Two service openings in a robot's cast base are closed by flat panels. Each needs a seal that survives being hosed down and dipped. The datum is the middle of the opening.

- Opening: 78 × 50 mm, corner radius 4 mm.
- Round it lies a milled bed, 1.3 mm deep and 97 × 69 mm outside.
- Six round lands, 6.5 mm in diameter, stand at the bed's edge at x ±45.5 and 0, y ±31.5 mm. The panel's screws pass through them, and the panel seats on them metal to metal.
- The bed's outer edge passes on the opening's side of every land.
- The panel may bow by 0.1 mm; the seal's own thickness may vary by 0.2 mm.
- Water 1 m deep, occasionally; washing agents; years under load.
- It must stay in place when the panel comes off.
- 900 a year.

The panel closes metal to metal, so the bed's 1.3 mm is all the height that the seal ever gets. I use closed-cell EPDM sponge 2 mm thick, which is squeezed by 35%. With a sheet that is 0.2 mm thin and a panel that bows by 0.1 mm, (1.8 − 1.4) / 1.8 still leaves 22%. Solid rubber would need far more force for the same travel and would lift the panel between its screws.

The sponge comes self-adhesive and stays in the bed during service. A steel-rule die cuts it in one stroke and is cheap enough for 900 a year.

The outline keeps 0.2 mm off the bed's walls, so it drops in without folding. It passes inside every screw, which means that water running down a thread doesn't get past it. At the two middle lands the band narrows to 3 mm; elsewhere along the sides it is 9.3 mm wide.

The part in CadQuery (millimetres):

```python
"""Side gasket."""

import math
import cadquery as cq

GASKET = 2
LANDS = {3: 5.5, 4: 6.5}  # metal left standing round each screw takes the preload, sets the squeeze and locates the gasket
BED_INSET, BED_CORNER = 1.5, 4.2  # under a panel the gasket lies in a milled bed, which passes inside the screws
PANEL_LAP = 11
PANEL_HEIGHT = 72
PANEL_INSET = 4.5
SIDE_PANEL = 100


def gasket_bed(width, size, inset=0):
    """The floor of the recess under a panel, which leaves the rim and a land round each screw standing."""
    x = width / 2 - BED_INSET - BED_CORNER
    y = PANEL_HEIGHT / 2 - BED_INSET - BED_CORNER
    u, v = width / 2 - PANEL_INSET, PANEL_HEIGHT / 2 - PANEL_INSET  # corner screw
    radius = LANDS[size] / 2 + BED_CORNER
    reach = math.sqrt(radius**2 - (v - y) ** 2)  # from a screw to where its arc meets the straight side
    diagonal = radius * math.sqrt(0.5)
    return (
        cq.Workplane("XY")
        .moveTo(x, reach - v)
        .lineTo(x, v - reach)
        .threePointArc((u - diagonal, v - diagonal), (u - reach, y))
        .lineTo(reach, y)
        .threePointArc((0, v - radius), (-reach, y))
        .lineTo(reach - u, y)
        .threePointArc((diagonal - u, v - diagonal), (-x, v - reach))
        .lineTo(-x, reach - v)
        .threePointArc((diagonal - u, diagonal - v), (reach - u, -y))
        .lineTo(-reach, -y)
        .threePointArc((0, radius - v), (reach, -y))
        .lineTo(u - reach, -y)
        .threePointArc((u - diagonal, diagonal - v), (x, reach - v))
        .close()
        .offset2D(BED_CORNER - inset)
    )


def window(width):
    return (
        cq.Workplane("XY")
        .rect(width - 2 * PANEL_LAP, PANEL_HEIGHT - 2 * PANEL_LAP)
        .extrude(GASKET)
        .edges("|Z")
        .fillet(4)
    )


def make_side_gasket():
    """It is stuck in its bed in the base."""
    return gasket_bed(SIDE_PANEL, 4, 0.2).extrude(GASKET).cut(window(SIDE_PANEL))


result = make_side_gasket()
```
